Needed: the front panel of a fan-cooled stage light, below its sloping lens face. y runs rearwards from mid-depth, z up from the floor, x from the centreline.

- Lens frame: four M4 standoffs at x ±77.5 and ±232.5 end at y -157, z 163, on a plane that slopes at 42 degrees. The panel seats there, under a 1 mm cover strip on the same screws. The frame's face lies 6 mm below that plane; close the gap to it above the seat.
- M3 threads for an optional shield at x ±63 and ±189, on the same line.
- Bulkheads: flanges at y -165, M3 at x ±233, z 126 and 143, heads flush. Their webs, x 241 to 242.5, pass through the underside behind y -109.
- End covers: below z 152 the panel must end at x ±242.5; above it may reach ±251.
- The base's upstands, top at z 60.5, run back to y -46. Close over them.
- At least 100 cm² of air inlet underneath; no 12.5 mm ball may enter.
- An M4 earth point.
- Light weight matters. 2,000 a year.

One sheet can be seat, front and underside together, which leaves no joint in view. I use 2 mm 5052 aluminium for weight, laser cut, folded, countersunk and powder coated. Before the coat, four M3 clinch nuts for the shield are pressed into the 4.2 mm holes and an M4 earth stud into the 4 mm hole. Their threads and the sheet round the stud are masked, since paint would insulate the earth tag.

From the top, a short ledge turns into the 42 degree flange on the standoffs. The sheet then drops as the front face and turns under through an 18 mm radius. The underside lies at z 61, 0.5 mm over the upstands, and ends at y -42, behind them.

Air enters by 37 slots of 40 x 8 mm at 11 mm pitch: 37 × 306 mm² = 113 cm². The 8 mm width keeps the ball out.

Above z 152 the sheet is 501 mm wide to match the lens face; below, 485 mm, to fit between the end covers. Notches 2.5 mm deep in the underside's end edges let the bulkheads through. The standoff holes are 4.8 mm for M4, because position errors from several folds and paint layers add up there.

The part in CadQuery (millimetres):

```python
"""Front wall."""

from math import cos, radians, sin, tan
import cadquery as cq

WIDTH = 515
FRONT = -168
HALF = 242.5  # the bulkheads' outer faces, and the ends of the panels
WIDE = 250.5  # the ends of the lens face
SKIN, STEEL, THIN = 2, 1.5, 1  # sheets
WALL, SHOULDER, LEDGE = FRONT + THIN, 152, 177.5  # the front wall's face, where it widens, its top
CHIN, CHIN_R = 61, 18
CHIN_BACK = -42
POST_Y = -116
ANGLE, PITCH = 42, 63
SLOPE = cq.Plane((0, -103, 203.5), xDir=(1, 0, 0), normal=(0, -sin(radians(ANGLE)), cos(radians(ANGLE))))
FRAME_T = 2
STANDOFF_H = 8
STRIP_V = -67
STRIP_HOLE = 4.8
SEAT_W = STANDOFF_H - FRAME_T + SKIN  # the front wall's sloping flange, under the strip
CLEAR = {2.5: 2.9, 3: 3.4, 4: 4.5, 5: 5.5, 6: 6.6}
CLINCH = {3: (4.2, 6.3, 1.5), 4: (5.4, 7.9, 2), 5: (6.4, 8.7, 2), 6: (8.7, 11, 4)}  # shank, body, height
CSK_D = {3: 6.8, 4: 9.1}


def yz(v, w):
    """A point of the slope's frame, seen from the end."""
    return SLOPE.toWorldCoords((0, v, w)).toTuple()[1:]


def at_y(w, y):
    """Where the sloping plane w meets the upright plane y; at_z likewise."""
    return y, yz(0, w)[1] + (y - yz(0, w)[0]) * tan(radians(ANGLE))


def at_z(w, z):
    return yz(0, w)[0] + (z - yz(0, w)[1]) / tan(radians(ANGLE)), z


EARTH_STUD = (-215, -130)
FRONT_SCREWS = [(x, z) for x in (-233, 233) for z in (126, 143)]
STRIP_SCREWS = [((n - 1.5) * 155, STRIP_V) for n in range(4)]
THUMB_SCREWS = [(n * PITCH, STRIP_V) for n in (-3, -1, 1, 3)]  # for an optional shield

# the folded sheet, seen along its bends
tip = (at_z(0.3, LEDGE - SKIN)[0], LEDGE)
outer = [at_z(SEAT_W, LEDGE), at_y(SEAT_W, WALL), (WALL, CHIN)]
inner = [at_z(SEAT_W - SKIN, LEDGE - SKIN), at_y(SEAT_W - SKIN, WALL + SKIN), (WALL + SKIN, CHIN + SKIN)]
radii = [2 * SKIN, 2 * SKIN, CHIN_R]
profile = [tip, *outer, (CHIN_BACK, CHIN), (CHIN_BACK, CHIN + SKIN), *reversed(inner), (tip[0], LEDGE - SKIN)]
body = cq.Workplane("YZ").polyline(profile).close().extrude(WIDE, both=True)

# the inside of each bend first, so that the sheet never gets too thin
bends = [(p, r - SKIN) for p, r in zip(inner, radii)] + list(zip(outer, radii))
for (y, z), r in bends:
    body = body.edges(cq.selectors.NearestToPointSelector((0, y, z))).fillet(r)

# narrower below the shoulder
body = body.cut(
    cq.Workplane("XY")
    .pushPoints([(-WIDE, 0), (WIDE, 0)])
    .box(2 * (WIDE - HALF), WIDTH, SHOULDER, centered=(True, True, False))
)

# notches for the bulkheads, and air inlets
notches = (
    cq.Workplane("XY", origin=(0, POST_Y + 4 + 80 / 2, CHIN))
    .pushPoints([(-HALF, 0), (HALF, 0)])
    .rect(2 * STEEL + 2, 80)
    .extrude(SKIN)
)
inlets = cq.Workplane("XY", origin=(0, -123, CHIN)).rarray(11, 1, 37, 1).slot2D(40, 8, 90).extrude(SKIN)
body = body.cut(notches).cut(inlets)

# screw and stud holes
front = cq.Workplane("XZ", origin=(0, WALL, 0))
seat = cq.Workplane(SLOPE).workplane(offset=SEAT_W)
chin = cq.Workplane("XY", origin=(0, 0, CHIN + SKIN))
body = body.copyWorkplane(front).pushPoints(FRONT_SCREWS).cskHole(CLEAR[3], CSK_D[3], 90, 2 * SKIN)
body = body.copyWorkplane(seat).pushPoints(STRIP_SCREWS).hole(STRIP_HOLE, 2 * SKIN)
body = body.copyWorkplane(seat).pushPoints(THUMB_SCREWS).hole(CLINCH[3][0], 2 * SKIN)
body = body.copyWorkplane(chin).pushPoints([EARTH_STUD]).hole(4, 2 * SKIN)

result = body
```
